- A laboratory must be able to correct a pipette's delivery without changing its reading. This part sets the height of the first stop for a 4 mm piston, by ±1 mm.
- Datum: the lower end of the frame's tube. Its M14 × 1 internal thread runs to 16.5 mm; above 17.3 mm the bore is plain, 12.46 mm narrowing to 12 mm at 42 mm.
- The tip cone's end, at 5.5 mm, is the lower limit.
- A stop ring, 10.8 mm across, is pressed up against this part at 10.5 mm with up to 12 N, and moves down 3 mm.
- The piston's head, 8.8 mm across, needs guiding from 29.5 mm down to the ring.
- A small screwdriver reaches in through a 3.6 mm side port at 23 mm.
- It is first screwed in from below.
- A rubber ring, 10.5 × 1 mm, must hold the setting.
- 50,000 a year; steam at 121 °C.

The stop has to move finely and then stay. An M14 × 1 thread, 9 mm long, does the first: one turn is 12.57 mm² × 1 mm = 12.6 µL. It leaves 1 mm free at each end. Injection-moulded PVDF bears steam and lets the piston's head slide.

- **Flutes:** 24, so each is worth 12.57 / 24 = 0.52 µL. They start 1.1 mm below the port's edge, and so still fill the port with the sleeve fully raised.
- **Brake groove:** 10.9 mm across, above the thread. The 1 mm cord has about 0.77 mm of room in the plain bore and is squeezed. On the way in it just passes under the thread's crests.
- **Stop face:** a step inside, 4 mm above the lower end, bears on the ring over about 15 mm²: 12 / 15 = 0.8 MPa. The skirt below it guides the ring.
- **Length:** 26 mm, so the bore guides the piston's head over its whole measuring stroke.
- **Driver slot:** 2 mm wide, across the lower end, for screwing it in.

The model, in build123d:

```python
"""Calibration sleeve. Its brake ring lies in a groove, and passes under the crests of the frame's thread.

Heights count up from the sleeve's lower end, which at the middle setting lies 6.5 mm above the lower end of the frame's tube.
"""

from math import radians, tan
from build123d import *

DRAFT = 0.6
SLOPE = tan(radians(DRAFT))
THREAD_D = 14
HEAD_D = 8.8
RING_D = 10.8
SKIRT_L = 4
CAL_L = 26
CAL_THREAD_L = 9
CAL_R = 5.95
CAL_FLUTES = 24
CAL_FLUTE_LOW = 13.6
BRAKE_AT = 12
BRAKE_GROOVE_R = 5.45
BRAKE_GROOVE_W = 1.4
UP = (Align.CENTER, Align.CENTER, Align.MIN)


def level(h):
    return Plane.XY.offset(h)


def spin(*points, mode=Mode.ADD):
    """Revolves a polygon of (radius, height) about z."""
    with BuildSketch(Plane.XZ) as section:
        Polygon(*points, align=None)
    revolve(section.sketch, Axis.Z, mode=mode)


def post(at, d, h0, h1, mode=Mode.ADD):
    """A drafted pin or hole, d across at h0 and narrowing toward h1."""
    with Locations(Plane((*tuple(at)[:2], h0), z_dir=(0, 0, h1 - h0))):
        Cone(d / 2, d / 2 - SLOPE * abs(h1 - h0), abs(h1 - h0), align=UP, mode=mode)


seat_r, guide_r, low, high = RING_D / 2 + 0.1, HEAD_D / 2 + 0.1, BRAKE_AT - BRAKE_GROOVE_W / 2, BRAKE_AT + BRAKE_GROOVE_W / 2
with BuildPart() as sleeve:
    spin((0, 0), (THREAD_D / 2 - 0.4, 0), (THREAD_D / 2, 0.4), (THREAD_D / 2, CAL_THREAD_L), (CAL_R, CAL_THREAD_L),
         (CAL_R, low), (BRAKE_GROOVE_R, low), (BRAKE_GROOVE_R, high), (CAL_R, high), (CAL_R, CAL_FLUTE_LOW), (0, CAL_FLUTE_LOW))
    post((0, 0), 2 * CAL_R, CAL_FLUTE_LOW, CAL_L)
    spin((0, 0), (seat_r + 0.5, 0), (seat_r + 0.04, 0.6), (seat_r, SKIRT_L), (guide_r + 0.2, SKIRT_L), (guide_r, CAL_L), (0, CAL_L), mode=Mode.SUBTRACT)
    with BuildSketch(level(CAL_FLUTE_LOW)), PolarLocations(CAL_R, CAL_FLUTES):  # flutes for a blade through the port, 0.5 microlitre each
        Rectangle(1, 0.7)
    extrude(amount=CAL_L - CAL_FLUTE_LOW, taper=-0.5, mode=Mode.SUBTRACT)
    Box(2, THREAD_D, 1.5, align=UP, mode=Mode.SUBTRACT)  # slot for the driver that screws it in

result = sleeve.part
```
